Three M10 bolts clamp a pair of 4 mm steel plates on a mower, and this part keeps the plates 41 mm apart round each bolt, so that a hand lever can swing between them. The bolts may be tightened to 25 kN, and at the closest one the lever's edge comes to 14.6 mm from the bolt's axis; the place is open to rain and grass, and 4,500 parts are needed a year.

The part only has to be stiff in compression and stay out of the lever's way. A sawn length of stock tube does that, with no machining beyond square ends.

I choose 18 mm outside diameter with a 3 mm wall. Its section is 141 mm², so 25 kN gives 177 MPa, below the 235 MPa yield of S235. A 2 mm wall would have only 100 mm² and would yield at 250 MPa. The radius of 9 mm leaves 5.6 mm to the lever's edge.

The 12 mm bore passes the M10 bolt with room to spare; the plates' own holes place the bolt. The length is 41 mm, the gap itself. It is powder-coated, as it stays in the rain.

CAD program (CadQuery, mm):

```python
"""Long spacer."""

import cadquery as cq

LEVER_GAP = 41
SPACER_TUBE = (18, 3)

section = SPACER_TUBE
length = LEVER_GAP

result = (
    cq.Workplane("XY")
    .circle(section[0] / 2)
    .circle(section[0] / 2 - section[1])
    .extrude(length)
)
```
